This is the left half of the hollow outer arm that carries one rotor of a multirotor; it meets its mirror image on the plane y = 0, and 80 are needed a year. With x outward from the aircraft's centre and z up from the hub's underside, its inner end butts on a hinge frame whose face is centred at x = 755, z = 131 and square to a line rising 13°, with a spigot 46.6 wide, 105.3 high and 8 long; its outer end at x = 1,440 takes a motor bracket's 8 mm long spigot, 46.6 wide and 25.2 high, centred at z = 260.6. The rotor pulls up with 440 N at x = 1,500, and both end fittings are welded aluminium, out in rain and spray.

Bending grows from the tip to 440 N × 0.744 m = 327 N m at the hinge, so the arm's depth grows with it, from 29 mm to about 112 mm. The closed arm is 50 mm wide throughout.

I cut the blank from 1.5 mm 5052 by laser and press it. This alloy forms and welds well, and 80 a year justify a die. The closed section then sees about 25 MPa at the hinge, against at least 65 MPa yield for welded, softened sheet.

The corners are 8 mm outside, so 6.5 mm inside, over four times the sheet's thickness. The inside leaves 0.2 mm at each flank of the spigots, which line up the halves sideways for welding. Above and below, it leaves 0.1 to 0.7 mm at the hinge and 0.3 mm at the bracket's mouth, so the halves have about 0.65 mm of play in height and their edges must be levelled before they are tacked. Each long edge stops 0.08 mm short of the middle and leaves a 0.16 mm seam. The inner end is cut at 13° to sit flat on the hinge frame.

The model, in CadQuery:

```python
"""Outer arm left."""

import math
import cadquery as cq

HUB_H = 114
HUB_MID = HUB_H / 2
SKIN = 1.5
ARM_TIP = 1440
ROOT_W, ROOT_H = 80, 104
ARM_W, ARM_CORNER = 50, 8
KEEL_KNEE, KEEL_RISE, KEEL_BEND = 473, 14, 1000  # the underside: where it turns up, by how much, on what radius
BACK_KNEE, BACK_RISE, BACK_BEND = 386, 12, 900  # the top line
TIP_TOP, TIP_BEND = 275, 1300  # where the top line levels off
ARM_ROW = 35  # between the sections of the loft
SEAM = 0.08  # each half of an arm stops so far short of the middle
FOLD_X, FOLD_LEAN, FOLD_HALF = 730, 13, 26  # the hinge: radius, lean, length of each frame


def cos(degrees):
    return math.cos(math.radians(degrees))


def tan(degrees):
    return math.tan(math.radians(degrees))


def ramp(x, knee, rise, radius):
    """Height at x of a level line that turns up by rise at knee, through an arc."""
    lead = radius * tan(rise / 2)
    if x >= knee + lead * cos(rise):
        return (x - knee) * tan(rise)
    return radius - math.sqrt(radius**2 - max(x - knee + lead, 0) ** 2)


def keel(x):
    return HUB_MID - ROOT_H / 2 + ramp(x, KEEL_KNEE, KEEL_RISE, KEEL_BEND)


def back(x):
    root = HUB_MID + ROOT_H / 2
    crest = BACK_KNEE + (TIP_TOP - root) / tan(BACK_RISE)
    return root + ramp(x, BACK_KNEE, BACK_RISE, BACK_BEND) if x < FOLD_X else TIP_TOP - ramp(-x, -crest, BACK_RISE, TIP_BEND)


def arm_row(x, inset=0.0):
    """Underside, top, half width and corner radius of the arm at x, inset from its skin."""
    slant = lambda line: inset * math.hypot(1, line(x + 0.5) - line(x - 0.5))
    return keel(x) + slant(keel), back(x) - slant(back), ARM_W / 2 - inset, ARM_CORNER - inset


def arm_section(x):
    """The wall of one side of the arm at x, open at the seam."""
    z0, z1, half, r = arm_row(x)
    k = r * (1 - cos(45))
    i0, i1, inner, ri = arm_row(x, SKIN)
    ki = ri * (1 - cos(45))
    return (
        cq.Workplane("YZ", origin=(x, 0, 0))
        .moveTo(SEAM, z0)
        .lineTo(half - r, z0)
        .threePointArc((half - k, z0 + k), (half, z0 + r))
        .lineTo(half, z1 - r)
        .threePointArc((half - k, z1 - k), (half - r, z1))
        .lineTo(SEAM, z1)
        .lineTo(SEAM, i1)
        .lineTo(inner - ri, i1)
        .threePointArc((inner - ki, i1 - ki), (inner, i1 - ri))
        .lineTo(inner, i0 + ri)
        .threePointArc((inner - ki, i0 + ki), (inner - ri, i0))
        .lineTo(SEAM, i0)
        .close()
        .val()
    )


FOLD_Z = (keel(FOLD_X) + back(FOLD_X)) / 2

count = round((ARM_TIP - FOLD_X) / ARM_ROW)
sections = [arm_section(FOLD_X + (ARM_TIP - FOLD_X) * k / count) for k in range(count + 1)]
half = cq.Workplane(obj=cq.Solid.makeLoft(sections))

# room for the hinge frames, square to the leaning pins
fold = (
    cq.Workplane("XY")
    .box(2 * FOLD_HALF, 2 * ROOT_W, 2 * ROOT_H)
    .rotate((0, 0, 0), (0, 1, 0), -FOLD_LEAN)
    .translate((FOLD_X, 0, FOLD_Z))
)

result = half.cut(fold)
```
